Both sides of a robot's wrist carry a small belt drive that needs a sealed cover, the same part left and right. Datum: the bend axis on the wrist's flat side; x rearward, heights outward.

- Outline of the side: radius 41 round the axis, widening to ±48 at x = 105, ending at x = 196.
- M4 threads, 8 deep, at (-6, ±35.5), (93, ±42) and (187, ±42).
- On the axis: a 63 square flange with 17 mm corners, 5 high, and a 62 mm round body, 9 high.
- A motor plate, 5 thick and 74 tall, at x = 115 on one side and 162 on the other. It is 44 long between y = ±22, tapers to 37 at its ends, has 2 mm corners and shifts by 1.25 either way.
- Pulleys reach a height of 22, shaft ends 23.
- IP65, knocks from workpieces, low mass.
- 600 a year.

The outline is symmetrical about the wrist's centre line, so one casting fits both sides and one sand pattern covers all 600. A356 keeps it light and takes knocks better than a plastic shell.

The cover stands 28 high with a 3.5 mm roof, which leaves 1.5 mm over the shaft ends. Its side walls are 4 mm thick and lean by 3° so that the pattern draws. The rim is milled flat for a bead of sealant, which must also ring each screw hole: water can pass under the heads, and only 1 mm of rim parts the front two holes from the inside.

Inside, six bosses take the screws. Those near the axis would foul the square flange, so a 64.5 mm square pocket is milled 9.5 deep. Its two front corners run into the side wall, which the flange would foul too, and leave it 2.1 mm thick there. The other four bosses are cut back to ±38 over a depth of 6, which leaves 1 mm beside and above either motor plate wherever it is set.

The screw heads sit 16 mm up, in 8 mm wide scallops open to the outside, so M4 × 22 screws are long enough.

CAD program (CadQuery, mm):

```python
"""Wrist cover."""

import math
import cadquery as cq

CLEAR = {3: 3.4, 4: 4.5, 5: 5.5, 6: 6.6, 8: 9, 10: 11, 16: 18}

SMALL_STOCK = 2
REDUCER_5_FLANGE = 63
WAVE_5_CORNER = 17  # the flange of reducer 5 is a square with round corners
NOSE_R = 41
WRIST_KINK = 105
WRIST_HALF_H = 48
WRIST_BACK = 196
WRIST_COVER_H = 28
WRIST_COVER_WALL = 3.5
WRIST_COVER_GRIP = 16
WRIST_COVER_RELIEF = 9.5
COVER_RELIEF = REDUCER_5_FLANGE + 1.5  # room for the flange of reducer 5
PLATE_T = 5
PLATE_CORNER = [(22, 22), (18.5, 37)]
WRIST_COVER_HOLES = [(x, side * y) for x, y in ((-6, 35.5), (93, 42), (187, 42)) for side in (1, -1)]
PLATE_ROOM = 1  # the cover's bosses are milled back to clear either motor plate by this, over its whole travel
SCALLOP_W = 8  # for the screws' heads


def wrist_side(inset=0, back=WRIST_BACK):
    """Side view of wrist body and covers: a round nose that widens to the motor bay."""
    r, h = NOSE_R - inset, WRIST_HALF_H - inset
    lean = math.atan2(h, WRIST_KINK) + math.acos(r / math.hypot(h, WRIST_KINK)) - math.pi / 2
    tangent = (-r * math.sin(lean), r * math.cos(lean))
    bend = (200 - inset) * math.tan(lean / 2)  # from the kink to either end of its rounding
    kink = (WRIST_KINK - bend * math.cos(lean), h - bend * math.sin(lean))
    end, corner = back - inset, 10 - inset
    return (
        cq.Workplane("XY", origin=(0, 0, -SMALL_STOCK))
        .moveTo(tangent[0], -tangent[1])
        .lineTo(kink[0], -kink[1])
        .tangentArcPoint((WRIST_KINK + bend, -h), relative=False)
        .lineTo(end - corner, -h)
        .tangentArcPoint((end, corner - h), relative=False)
        .lineTo(end, h - corner)
        .tangentArcPoint((end - corner, h), relative=False)
        .lineTo(WRIST_KINK + bend, h)
        .tangentArcPoint(kink, relative=False)
        .lineTo(*tangent)
        .threePointArc((-r, 0), (tangent[0], -tangent[1]))
        .close()
    )


def wrist_cover_outside():
    return (
        wrist_side(0, WRIST_BACK - 1)
        .extrude(WRIST_COVER_H + SMALL_STOCK, taper=3)
        .faces(">Z").edges().fillet(6)
    )


def wrist_cover_room():
    room = (
        wrist_side(WRIST_COVER_WALL + 0.5, WRIST_BACK - 1)
        .extrude(WRIST_COVER_H - WRIST_COVER_WALL + SMALL_STOCK, taper=3)
        .faces(">Z").edges().fillet(2.5)
    )
    boss = (
        cq.Workplane("XZ")
        .polyline([(0, -3), (6.2, -3), (7.2, WRIST_COVER_H), (0, WRIST_COVER_H)])
        .close()
        .revolve(360, (0, 0), (0, 1))
    )
    for x, y in WRIST_COVER_HOLES:
        room = room.cut(boss.translate((x, y, 0)))
    return room


cover = wrist_cover_outside().cut(wrist_cover_room())

# trim the stock below the joint face
cover = cover.cut(cq.Workplane("XY").rect(600, 200).extrude(-2 * SMALL_STOCK))

flange_relief = (
    cq.Workplane("XY")
    .rect(COVER_RELIEF, COVER_RELIEF)
    .extrude(WRIST_COVER_RELIEF)
    .edges("|Z").fillet(WAVE_5_CORNER + 0.75)
)
cover = cover.cut(flange_relief)

x0, x1 = WRIST_COVER_HOLES[2][0], WRIST_COVER_HOLES[4][0]
plate_relief = (
    cq.Workplane("XY")
    .center((x0 + x1) / 2, 0)
    .rect(x1 - x0, 2 * (PLATE_CORNER[1][1] + PLATE_ROOM))
    .extrude(PLATE_T + PLATE_ROOM)
    .edges("|Z").fillet(4.5)
)
cover = cover.cut(plate_relief)

for x, y in WRIST_COVER_HOLES:
    scallop = (
        cq.Workplane("XY", origin=(x, 1.15 * y, WRIST_COVER_GRIP))
        .slot2D(0.3 * abs(y) + SCALLOP_W, SCALLOP_W, 90)
        .extrude(WRIST_COVER_H)
    )
    cover = cover.cut(scallop)

bolt_holes = (
    cq.Workplane("XY", origin=(0, 0, -1))
    .pushPoints(WRIST_COVER_HOLES)
    .circle(CLEAR[4] / 2)
    .extrude(WRIST_COVER_GRIP + 2)
)
cover = cover.cut(bolt_holes)

result = cover
```
